Output flange of a hip actuator: it carries the gear's torque to a pulley shaft. Heights run outward from the outer face of the gear cup's boss.

- Gear cup: boss 32 mm across. Four M4 screws and four 5 mm dowels alternate on a 24 mm circle. A clamp's 14 mm pilot comes through to 12.
- Bearing 50 x 66 x 8, from 2 to 10. Its outer ring turns with this part.
- The inner ring's retainer stands still: 41 mm bore, 54 outside, up to 12.
- A nut, M70 x 1 and 75.5 across, presses the outer ring from the gear's side.
- Pulley shaft: 32 mm spigot, its face at 12.5, held by a central M8.
- First pulley at 19. Surrounding cover: 78 mm bore up to 12, then a cone down to 54 at 20.6. The chassis below has a 77.4 mm cradle, up to 10.
- Load: 96 N m both ways, and a rope's pull of 4.2 kN at 35.5.
- Dry; five a year.

The rope bends this flange over its bearing with 4.2 kN x (35.5 − 6) = 124 N m, so it is of 7075-T6, turned from the solid.

A skirt holds the bearing's outer ring in a 66.02 mm bore and carries the M70 x 1 thread outside. It ends 0.5 mm short of the ring, so the nut presses on the ring and not on the skirt.

The 40 mm hub reaches in through the fixed retainer with 0.5 mm of play all round, and the hollow above the retainer leaves 0.4 mm. A recess 32 mm across and 6 deep centres the pulley shaft.

The M4 heads are sunk 5.5 mm, below the shaft's face, with 7 mm of hub under them. The dowel holes are 5.02 mm, so the dowels slide through into the shaft. Outside, a cone runs from the 75.5 mm rim to the face at 18.5, which clears the pulley by 0.5 mm.

CAD program (build123d, mm):

```python
"""Drive flange. Z runs outward; the outer face of the gear cup's boss, height 0 in the brief, is at z = 24."""

import math
from build123d import *

FRONT = (1, 0, 0)
BACK = (-1, 0, 0)
OUT = (0, 0, 1)


def polar(radius, angle):
    return radius * math.cos(math.radians(angle)), radius * math.sin(math.radians(angle))


def circle_of(count, diameter, z, first=0.0):
    return [(*polar(diameter / 2, first + k * 360 / count), z) for k in range(count)]


CLEARANCE = {2: 2.4, 2.5: 2.9, 3: 3.4, 4: 4.5, 5: 5.5, 6: 6.6, 8: 9}
LEAD = 0.5  # lead-in chamfer of seats and spigots
NIP = 0.01  # the bore for the bearing's outer ring is twice this much over the ring, which slides in
DOWEL_FIT = 0.02  # a dowel's hole is reamed so much over it
CUP_BOSS = (21, 24)
RETAINER_SPAN = (27, 36)
ROLLER, ROLLER_START = (50, 66, 8), 26  # full-complement crossed roller bearing CRBS 508 V
ROLLER_SEAT = ROLLER[1] + 2 * NIP
ROLLER_END = ROLLER_START + ROLLER[2]
FLANGE_D, FLANGE_RIM, FLANGE_CONE_D, FLANGE_FACE, FLANGE_HUB_D = 75.5, (32.7, 35.5), 46, 42.5, 40
FLANGE_THREAD, FLANGE_PITCH, FLANGE_SKIRT, THREAD_RELIEF = 70, 1, 26.5, 1.7
RECESS_D = 32
RECESS_FLOOR = 36.5
PILOT_D = 14
RACE_ROOM_D, RACE_ROOM_TOP = 59, RETAINER_SPAN[1] + 0.4
FLANGE_CIRCLE = 24
FLANGE_DOWEL = (5, 26)
FLANGE_SCREWS, FLANGE_DOWELS = circle_of(4, FLANGE_CIRCLE, RECESS_FLOOR), circle_of(4, FLANGE_CIRCLE, RECESS_FLOOR, 45)
FLANGE_HEAD_D, FLANGE_HEAD_DEPTH = 7.6, 5.5


def facing(point, way):
    """A place at the point, with its z along the way."""
    return Plane(point, x_dir=OUT if way in (FRONT, BACK) else FRONT, z_dir=way).location


def places(points, way):
    return [facing(point, way) for point in points]


def outline(points, plane=Plane.XY):
    with BuildSketch(plane) as sketch:
        with BuildLine():
            Polyline(*points, close=True)
        make_face()
    return sketch.sketch


def turned(profile, mode=Mode.ADD):
    """Revolves a profile of (radius, z) about z."""
    revolve(outline(profile, Plane.XZ), Axis.Z, mode=mode)


def chamfered(profile):
    """Cuts each corner of a profile that has a third number by that much."""
    points = []
    for before, corner, after in zip(profile[-1:] + profile[:-1], profile, profile[1:] + profile[:1]):
        at = Vector(corner[:2])
        cuts = [at + (Vector(other[:2]) - at).normalized() * corner[2] for other in (before, after)] if len(corner) > 2 else [at]
        points += [(p.X, p.Y) for p in cuts]
    return points


def drilled(points, way, d, depth):
    """Holes in a face that looks along the way."""
    with Locations(places(points, way)):
        Cylinder(d / 2, depth, align=(Align.CENTER, Align.CENTER, Align.MAX), mode=Mode.SUBTRACT)


RELIEF_D = FLANGE_THREAD - 1.6 * FLANGE_PITCH
DRIVE_FLANGE = chamfered([
    (ROLLER_SEAT / 2, FLANGE_SKIRT, LEAD), (FLANGE_THREAD / 2, FLANGE_SKIRT, 0.6), (FLANGE_THREAD / 2, FLANGE_RIM[0] - THREAD_RELIEF), (RELIEF_D / 2, FLANGE_RIM[0] - THREAD_RELIEF),
    (RELIEF_D / 2, FLANGE_RIM[0]), (FLANGE_D / 2, FLANGE_RIM[0]), (FLANGE_D / 2, FLANGE_RIM[1]), (FLANGE_CONE_D / 2, FLANGE_FACE), (RECESS_D / 2, FLANGE_FACE, LEAD),
    (RECESS_D / 2, RECESS_FLOOR), (PILOT_D / 2, RECESS_FLOOR), (PILOT_D / 2, CUP_BOSS[1], LEAD), (FLANGE_HUB_D / 2, CUP_BOSS[1], LEAD), (FLANGE_HUB_D / 2, RACE_ROOM_TOP),
    (RACE_ROOM_D / 2, RACE_ROOM_TOP), (RACE_ROOM_D / 2, ROLLER_END), (ROLLER_SEAT / 2, ROLLER_END)])

with BuildPart() as flange:
    turned(DRIVE_FLANGE)
    drilled(FLANGE_SCREWS, OUT, CLEARANCE[4], RECESS_FLOOR - CUP_BOSS[1])
    drilled(FLANGE_SCREWS, OUT, FLANGE_HEAD_D, FLANGE_HEAD_DEPTH)
    drilled(FLANGE_DOWELS, OUT, FLANGE_DOWEL[0] + DOWEL_FIT, RECESS_FLOOR - CUP_BOSS[1])

result = flange.part
```
